At the rear of a round mower deck hangs a 6 mm rubber flap that lets cuttings out and stops stones. Something has to press its upper edge evenly to the deck's wall.

Datum: the deck's centre and the underside of its top plate. The flap's outer face has a radius of 469 mm and spans 76 degrees. Eight M6 bolts go through flap and wall, 18 mm below the datum plate, spaced 9.5 degrees apart and centred on the rear.

As the deck is raised and lowered it passes a frame tube whose face is 484 mm behind the centre, and the 4 mm bolt heads must clear it too. Stones hit the flap, and wet grass lies on everything. Flaps wear out, so depots will take this off and use it again. One per machine, 200 a year.

Under bolt heads alone the rubber would bulge between the bolts, which are about 78 mm apart, and could tear at its holes. A steel strip spreads the clamping over the whole edge.

I use 3 mm S235, 26 mm high, with the holes on its middle line. It is laser cut flat, about 624 mm long, with eight 6.6 mm holes, then rolled to an inside radius of 469 mm so that it lies on the flap without being forced. It is painted against the wet grass.

The frame tube settles the thickness. With 3 mm of strip and 4 mm of bolt head, more than 8 mm stays free as the deck goes by. The strip spans the same 76 degrees as the flap, so no corner of the rubber is left loose.

The part in CadQuery (millimetres):

```python
"""Flap strip."""

import math
import cadquery as cq

DECK_R = 463
DISCHARGE_ARC = 70
SKIRT_BOLT_DOWN = 18
STRIP_T = 3
STRIP_H = 26
FLAP_T, FLAP_ARC, FLAP_BOLTS = 6, DISCHARGE_ARC + 6, 8  # belting that hangs over the discharge: it lets cuttings out and stops stones
CLEAR = {3: 3.2, 4: 4.5, 5: 5.5, 6: 6.6, 8: 9, 10: 11, 12: 13, 16: 17}
UP = (0, 0, 1)


def polar(r, degrees):
    return (r * math.cos(math.radians(degrees)), r * math.sin(math.radians(degrees)))


FLAP_ANGLES = [90 + FLAP_ARC * ((k + 0.5) / FLAP_BOLTS - 0.5) for k in range(FLAP_BOLTS)]


def arc_wall(r, t, span, middle, top, height):
    """A strip rolled to the inside radius r, over span degrees about the direction middle."""
    start, end = middle - span / 2, middle + span / 2
    return (
        cq.Workplane("XY", origin=(0, 0, top - height))
        .moveTo(*polar(r, start))
        .lineTo(*polar(r + t, start))
        .threePointArc(polar(r + t, middle), polar(r + t, end))
        .lineTo(*polar(r, end))
        .threePointArc(polar(r, middle), polar(r, start))
        .close()
        .extrude(height)
    )


def facing(at, way, x_dir):
    """A place whose z axis points along way."""
    return cq.Workplane(cq.Plane(origin=at, xDir=x_dir, normal=way))


def radial(r, degrees, z):
    return facing((*polar(r, degrees), z), (*polar(1, degrees), 0), UP)


FLAP_STRIP = (DECK_R + FLAP_T, STRIP_T, FLAP_ARC, 90, STRIP_H / 2 - SKIRT_BOLT_DOWN, STRIP_H)

r, t = FLAP_STRIP[:2]
layer = arc_wall(*FLAP_STRIP)
for a in FLAP_ANGLES:
    layer = layer.cut(radial(r + t / 2, a, -SKIRT_BOLT_DOWN).circle(CLEAR[6] / 2).extrude(3 * t / 2, both=True))

result = layer
```
